- Bottom board of a low TV cabinet, 1500 mm long and 450 deep. Its front and end edges show and should look moulded.
- Datum: middle of the length, front edge.
- Two sides stand on it, centred at x = ±710, from y = 63 to 438. Their lower edges have screw pilots at y = 148 and 353 and dowel holes at 180 and 289.
- Two partitions at x = ±300 stand on a 15 mm floor board that lies on this one, with pilots at the same y.
- A 3 mm back, 1433 long, stands at y = 438 to 441 and reaches 7 mm below the top face.
- Four feet at x = ±716, y = 45 and 405, each with an M8 stud standing out 17 mm. A bracket screw enters 35 mm inward of each, 17 mm deep.
- A foot that catches pulls on its fixing with about 1,100 N.
- Dry rooms; 400 a year.

The foot fixings set the thickness. An M8 screw-in insert 18 mm long needs a 12 mm hole 19 deep, and 22 mm MDF leaves 3 mm above it. At 1,100 N the shear round the 14 mm insert is about 1.4 MPa, which a pull test should confirm.

MDF also takes the moulding straight from the router, with no edging. The profile has a 6 mm nose, a 3 mm cove and a 10 mm round, along the front and both ends; the rear edge is plain.

Eight countersunk holes from below take the screws into sides and partitions. Four dowel holes, 10.5 deep, place the sides. The back stands in a groove 4 wide and 8 deep, which leaves 1 mm of room in thickness and in depth. The groove is 1438 long. Its ends are round, as the cutter leaves them, and the back's square corners clear them by about 1.8 mm at each end. Pilots of 2.5 mm take the bracket screws.

The part in CadQuery (millimetres):

```python
"""Base."""

import cadquery as cq

WIDTH, DEPTH = 1500, 450
SLAB, FRAME, SHEET = 22, 18, 3  # top and base; face frame and doors; back and door panels
BOARD = 15
ROUND_R, COVE_R, NOSE_R, NOSE_H = 10, 3, 2, 6  # moulding of top and base
FRAME_Y = 45
CARCASS_Y = FRAME_Y + FRAME
BACK_Y = DEPTH - 12  # top and base run on past the back and its screw heads
CARCASS_D = BACK_Y - CARCASS_Y
SIDE_X, PARTITION_X = 710, 300
BACK_GROOVE_W, BACK_GROOVE_DEPTH = 4, 8  # the back stands in grooves in top and base
BACK_L = 2 * SIDE_X + BOARD - 2
BACK_GROOVE_L, BACK_GROOVE_Y = BACK_L + BACK_GROOVE_W + 1, BACK_Y + SHEET / 2
PITCH = 32
FIX_IN = 85
FIX_Y = (FIX_IN, CARCASS_D - FIX_IN)
DOWEL_Y = (FIX_IN + PITCH, CARCASS_D - FIX_IN - 2 * PITCH)  # uneven, so that a board fits one way only
DOWEL_D = 6
DOWEL_IN = 10
SCREW_HEAD_D = 8
SCREW_CLEAR = 5.5
BACK_SCREW_L = 25
BACK_PILOT = 2.5
KNEE_SCREW_R = 35
KNEE_SEAT = 8
FOOT_X, FOOT_Y = 716, (45, DEPTH - 45)
INSERT_L = 18
INSERT_PILOT = 12
BOTH = (-1, 1)


def moulded_bar(workplane, length):
    """A bar with the moulding along its near edge."""
    ledge = NOSE_H + NOSE_R
    neck = NOSE_R + COVE_R
    return (
        workplane
        .moveTo(length, SLAB)
        .lineTo(length, 0)
        .lineTo(0, 0)
        .lineTo(0, NOSE_H)
        .radiusArc((NOSE_R, ledge), NOSE_R)
        .radiusArc((neck, ledge + COVE_R), -COVE_R)
        .lineTo(neck, SLAB - ROUND_R)
        .radiusArc((neck + ROUND_R, SLAB), ROUND_R)
        .close()
        .extrude(WIDTH)
    )


def moulded_slab():
    """The moulding runs along the front and both ends; the rear edge is plain."""
    front = moulded_bar(cq.Workplane("YZ", origin=(-WIDTH / 2, 0, 0)), DEPTH)
    end_plane = cq.Plane((-WIDTH / 2, DEPTH, 0), (1, 0, 0), (0, -1, 0))
    end = moulded_bar(cq.Workplane(end_plane), 2 * WIDTH)
    return front.intersect(end).intersect(end.mirror("YZ"))


def under(xs, ys):
    """Points on the lines of a left and a right upright."""
    return [(s * x, CARCASS_Y + y) for x in xs for s in BOTH for y in ys]


def feet(inward=0):
    return [(s * (FOOT_X - inward), y) for s in BOTH for y in FOOT_Y]


top = cq.Workplane("XY", origin=(0, 0, SLAB))
bottom = cq.Workplane(cq.Plane((0, 0, 0), (-1, 0, 0), (0, 0, -1)))

base = (
    moulded_slab()
    # groove for the back
    .copyWorkplane(top)
    .pushPoints([(0, BACK_GROOVE_Y)])
    .slot2D(BACK_GROOVE_L, BACK_GROOVE_W)
    .cutBlind(-BACK_GROOVE_DEPTH)
    # dowels of the sides
    .copyWorkplane(top)
    .pushPoints(under([SIDE_X], DOWEL_Y))
    .hole(DOWEL_D, DOWEL_IN + 0.5)
    # screws into the uprights
    .copyWorkplane(bottom)
    .pushPoints(under([SIDE_X, PARTITION_X], FIX_Y))
    .cskHole(SCREW_CLEAR, SCREW_HEAD_D + 0.2, 90)
    # feet
    .copyWorkplane(bottom)
    .pushPoints(feet())
    .hole(INSERT_PILOT, INSERT_L + 1)
    .copyWorkplane(bottom)
    .pushPoints(feet(KNEE_SCREW_R))
    .hole(BACK_PILOT, BACK_SCREW_L - KNEE_SEAT + 1)
)

result = base
```
